- Job: removable top of a spraying drone's body. It carries the flight controller and two antenna masts; the frame must stay whole when it is off.
- Datum: body centre, X across, Y to the tail, Z up. The body is 396 x 428 mm.
- Posts, M3: (±180, ±63), (±181, ±168). Cover posts, M3: (±57, ±41).
- Frame screws stand up from below at X ±116 and ±162, Y ±170 and ±210. Their heads are 5.5 mm wide and rise 3 mm above the deck's seat.
- Two battery packs, up to 185 x 77 mm, drop through at Y ±115. Their plugs lie toward the centre, and fingers must reach them.
- Latches, 19 mm wide, overhang the side edges at Y ±190 and reach in to X ±187.
- Masts: M3 screws at (±174, ±11), antennas of 30 g.
- End walls, 2 mm thick, stand under the deck at X ±194.5. Their tabs, 14 mm long, come up into it at Y 0 and ±105.
- Fold blocks stand at the side edges, 396 mm apart, from Y ±167.5 to ±212.5. Strips stand along the nose and tail edges, 428 mm apart. Both reach up to the deck's top face.
- Stub aerial, 25 g, with a 1/4-36 thread: (0, 197). Antenna leads, in grommets for 6 mm holes: (±138, 12). Cable ties, M3: (-94, 38), (-91, 26), (-120, -76). Service hole, 12 mm, shut by a blind grommet: (-97, -24).
- With the deck on, a key must reach the pump's screws at (2, -169) and (-30, -169), and the nose box's at (±50, -174) and (±44, -207).
- Live battery leads run close by. Spray and dust.
- 100 a year.

The frame's loads pass below this piece, so it needs only enough stiffness for antennas and a controller. I use 2 mm phenolic laminate, which is about half as dense as aluminium and doesn't conduct beside battery leads.

Routing cuts the whole outline and every opening from one flat sheet; the corners have 3 mm radii. The frame screws get holes and slots 6.6 mm wide, so their 5.5 mm heads pass and don't hold the deck down. Posts and masts get 3.4 mm holes.

Each pack has a 189 x 83 mm bay, which leaves 4 mm in length and 6 mm in width around the largest pack. A 76 mm wide hatch runs on from each bay toward the centre, for hand and plug. Notches at the corners clear the latches. Two 52 x 12 mm slots let the controller's cables down into the body.

The deck is 395.4 x 427.4 mm, which is 0.3 mm off each edge of the body. At the full 396 x 428 mm it would have no play, as the fold blocks and strips around it stand just as far apart, and it could jam.

Round holes for the eight frame screws at Y ±210 would leave only 0.4 mm of laminate to the edge, which would break out. So these run out through the edge as slots, with square mouths.

The model, in build123d:

```python
"""Deck."""

from functools import cache
from build123d import *

BOOM_Y = 190
BODY_T = 2
M3_CLEAR = 3.4
M6_CLEAR = 6.6
GROMMET_D = 6
CLAMP_W = 48
CLAMP_PITCH = 40
TAB_L = 14
TAB_PLAY = 0.2
DECK_X, DECK_Y = 198, BOOM_Y + CLAMP_W / 2
DECK_PLAY = 0.3  # off each edge, to the fold blocks and strips
NOTCH_X, NOTCH_Y = 49, 177
BODY_CLAMPS_X = (116, 162)
WALL_X = 194.5
WALL_TABS_Y = (-105, 0, 105)
LATCH_NOTCH = (12.5, 23)  # the deck lifts past the latches
ACCESS_D = 7
DECK_POSTS, COVER_POST = ((180, 63), (181, 168)), (57, 41)
BATTERY = (180, 74, 65)
BATTERY_Y = 115
BATTERY_PLAY = 9
PLUG_HATCH, SIGNAL_SLOT_X = (76, 43), 39  # width, with room for fingers, and inner edge
MAST_X = 174
MAST_PITCH = 22
LEAD_HOLE = (138, 12)
TIE_SCREWS = ((-94, 38), (-91, 26), (-120, -76))
SERVICE_AT, SERVICE_HOLE = (-97, -24), 12
STUB_Y = 197
BOX_SCREWS = ((50, -174), (44, -207))
PUMP_X = -14
BRACKET_SCREWS = (32, -169)
SIGNS = [(1, 1), (1, -1), (-1, 1), (-1, -1)]


def four(x, y):
    return [(sx * x, sy * y) for sx, sy in SIGNS]


def holes(diameter, spots):
    """Round faces at the spots, to add to a sketch or to extrude."""
    return [Pos(x, y) * Face(Wire.make_circle(diameter / 2)) for x, y in spots]


BODY_CLAMP_HOLES = [spot for x in BODY_CLAMPS_X for spot in four(x, BOOM_Y - CLAMP_PITCH / 2)]
BODY_CLAMP_SLOTS = [spot for x in BODY_CLAMPS_X for spot in four(x, DECK_Y)]  # the outer screws are too near the edge for holes
DECK_HOLES = [spot for post in DECK_POSTS for spot in four(*post)]
POST_HOLES = DECK_HOLES + four(*COVER_POST)
BRACKET_HOLES = [(PUMP_X + side * BRACKET_SCREWS[0] / 2, BRACKET_SCREWS[1]) for side in (1, -1)]
DECK_LEADS = [(side * LEAD_HOLE[0], LEAD_HOLE[1]) for side in (1, -1)]
MAST_HOLES = four(MAST_X, MAST_PITCH / 2)


@cache
def make_deck():
    """A lid on the posts: the heads of the clamp screws pass through it, so it lifts off with the frame left whole.
    Z = 0 is its underside, 20 mm above the body's centre."""
    with BuildPart() as part:
        with BuildSketch() as plan:
            Rectangle(2 * (DECK_X - DECK_PLAY), 2 * (DECK_Y - DECK_PLAY))
            with Locations((0, -DECK_Y)):
                Rectangle(2 * NOTCH_X, 2 * (DECK_Y - NOTCH_Y), mode=Mode.SUBTRACT)
            # Battery bays, each with a hatch to its plug
            with Locations((0, BATTERY_Y), (0, -BATTERY_Y)):
                Rectangle(BATTERY[0] + BATTERY_PLAY, BATTERY[1] + BATTERY_PLAY, mode=Mode.SUBTRACT)
            with Locations((0, PLUG_HATCH[1] + 20), (0, -PLUG_HATCH[1] - 20)):
                Rectangle(PLUG_HATCH[0], 40, mode=Mode.SUBTRACT)
            with Locations(four(DECK_X, BOOM_Y)):
                Rectangle(2 * LATCH_NOTCH[0], LATCH_NOTCH[1], mode=Mode.SUBTRACT)
            fillet(plan.vertices(), 3)
            with Locations((SIGNAL_SLOT_X, 0), (-SIGNAL_SLOT_X, 0)):
                SlotOverall(52, 12, rotation=90, mode=Mode.SUBTRACT)
            with Locations([(side * WALL_X, y) for side in (1, -1) for y in WALL_TABS_Y]):
                SlotCenterToCenter(TAB_L, BODY_T + TAB_PLAY, rotation=90, mode=Mode.SUBTRACT)
            with Locations(BODY_CLAMP_SLOTS):  # from the screws out through the edge
                SlotCenterToCenter(2 * (DECK_Y - BOOM_Y - CLAMP_PITCH / 2), M6_CLEAR, rotation=90, mode=Mode.SUBTRACT)
            add(holes(M3_CLEAR, POST_HOLES + MAST_HOLES + list(TIE_SCREWS)) + holes(M6_CLEAR, BODY_CLAMP_HOLES + [(0, STUB_Y)]), mode=Mode.SUBTRACT)
            add(holes(GROMMET_D, DECK_LEADS) + holes(SERVICE_HOLE, [SERVICE_AT]), mode=Mode.SUBTRACT)
            # A key reaches the screws of nose box and pump with the deck on
            add(holes(ACCESS_D, BRACKET_HOLES) + holes(ACCESS_D - 3, [(side * BOX_SCREWS[0][0], BOX_SCREWS[0][1] + 1.5) for side in (1, -1)]), mode=Mode.SUBTRACT)
        extrude(amount=BODY_T)
    return part.part


result = make_deck()
```
